Filtered water leaves a pool robot upward through an opening in its top deck. This part covers the opening. Radii are from the pump's axis, heights from the pool floor, in mm.

- Deck: a round hole 66.6 across; the surface is at about z 234.
- Two bosses under the deck, 46 either side of the axis, take 2.9 screws from below. They end at z 222.
- Pump duct: rises to z 217, 68.4 outside at its top. Water must not spill back into the hull between duct and deck.
- Flow: 15 m³/h upward, swirling.
- A 12 mm test finger must not pass.
- Full sun, chlorinated water.
- Quantity: 20,000 a year.

Sun and chlorinated water call for ASA, and the shape for an injection mould: the cavity forms vanes and rings, the core the skirt.

The visible ring is 66 across, so it enters the deck's hole from below with 0.3 to spare. Its face lies at z 233.5, level with the deck. Eight curved vanes, 1.7 thick and 6 deep, follow the swirl. Two rings tie them together, and a small disc closes the centre. Only the core can form the hollow under this disc. If the inner ring's bore opened upward all the way, as the outer one's does, the hollow would be 10.34 across at the disc (z 231.5) but 10.2 at its mouth (z 227.5), an undercut of 0.07 a side. So below the disc the bore is drafted the other way, from 10.36 at the disc to 10.5 at the mouth, which leaves the ring 1.65 thick.

The outer band is 9 wide between its rings. In the inner band the vanes stand 10.4 apart at mid radius, less 1.7, which leaves 8.7. A 12 mm finger passes neither.

Below the deck a skirt reaches down to z 213. It overlaps the duct's top by 4 with about 0.6 of radial gap, which guides the water without a seal and forgives small errors of position. Two ears, 2.2 thick, carry the screws.

The part in CadQuery (millimetres):

```python
"""Grille."""

import math
import cadquery as cq

DRAFT = 0.6
CLEAR = {2.9: 3.3, 4.2: 4.6}
PUMP_Y = 88
DUCT_D = 65
DUCT_Z1 = 217
GRILLE_D, GRILLE_Z, GRILLE_VANES, GRILLE_SEAT = 66, 233.5, 8, 222
GRILLE_SCREWS = [(s * 46, PUMP_Y) for s in (-1, 1)]


def tan(degrees):
    return math.tan(math.radians(degrees))


def polar(radius, degrees):
    return radius * math.cos(math.radians(degrees)), radius * math.sin(math.radians(degrees))


def turned(corners):
    """A section of corners (radius, height) turned about the z axis."""
    return cq.Workplane("XZ").polyline(corners).close().revolve(360, (0, 0, 0), (0, 1, 0))


def peg(d, w0, w1, draft=DRAFT):
    """A round boss or core pin, d across at w0 and narrowing toward w1."""
    return turned([(0, w0), (d / 2, w0), (d / 2 - (w1 - w0) * tan(draft), w1), (0, w1)])


r, deep, skirt = GRILLE_D / 2, GRILLE_Z - 6, DUCT_D / 2 + 4.4


def wall(mid, thick):
    """The section of a wall around radius mid, thick at its foot and narrowing upward by 1 degree a side."""
    foot, top = thick / 2, thick / 2 - (GRILLE_Z - deep) * tan(1)
    return [(mid - foot, deep), (mid + foot, deep), (mid + top, GRILLE_Z), (mid - top, GRILLE_Z)]


grille = turned([(r - 2.6, deep), (r - 2.45, GRILLE_Z), (r, GRILLE_Z), (r + 0.3, GRILLE_SEAT), (skirt, GRILLE_SEAT), (skirt - 0.1, DUCT_Z1 - 4), (skirt - 2, DUCT_Z1 - 4), (skirt - 2.3, GRILLE_SEAT - 2.2), (r - 2.2, GRILLE_SEAT - 2.2)])

ears = [(x, y - PUMP_Y) for x, y in GRILLE_SCREWS]
for x, y in ears:
    ear = (
        cq.Workplane("XY", origin=(x * (0.77 + 1.1) / 2, y, GRILLE_SEAT - 2.2))
        .rect(abs(x) * (1.1 - 0.77), 10)
        .extrude(2.2)
        .edges("|Z")
        .fillet(2)
    )
    grille = grille.union(ear)

for mid in (20.5, 6):
    grille = grille.union(turned(wall(mid, 1.8)))
grille = grille.union(peg(11, GRILLE_Z - 2, GRILLE_Z - 0.5))

# swirl vanes
start = cq.Vector(*polar(6, 0), 0)
arc = cq.Edge.makeThreePointArc(start, cq.Vector(*polar(20.5, 48), 0), cq.Vector(*polar(r - 1.4, 70), 0))
centre = arc.arcCenter()
out = start - centre
vane = (
    cq.Workplane(cq.Plane(origin=centre, xDir=out, normal=out.cross(cq.Vector(0, 0, 1))))
    .polyline(wall(arc.radius(), 1.7))
    .close()
    .revolve(math.degrees(arc.Length() / arc.radius()), (0, 0, 0), (0, 1, 0))
)
for k in range(GRILLE_VANES):
    grille = grille.union(vane.rotate((0, 0, 0), (0, 0, 1), k * 360 / GRILLE_VANES))

grille = grille.cut(peg(10.5, deep, GRILLE_Z - 2, draft=1))  # the hollow under the disc widens downward, to leave the core
grille = grille.cut(
    cq.Workplane("XY", origin=(0, 0, DUCT_Z1))
    .pushPoints(ears)
    .circle(CLEAR[2.9] / 2)
    .extrude(GRILLE_SEAT - DUCT_Z1)
)

result = grille
```
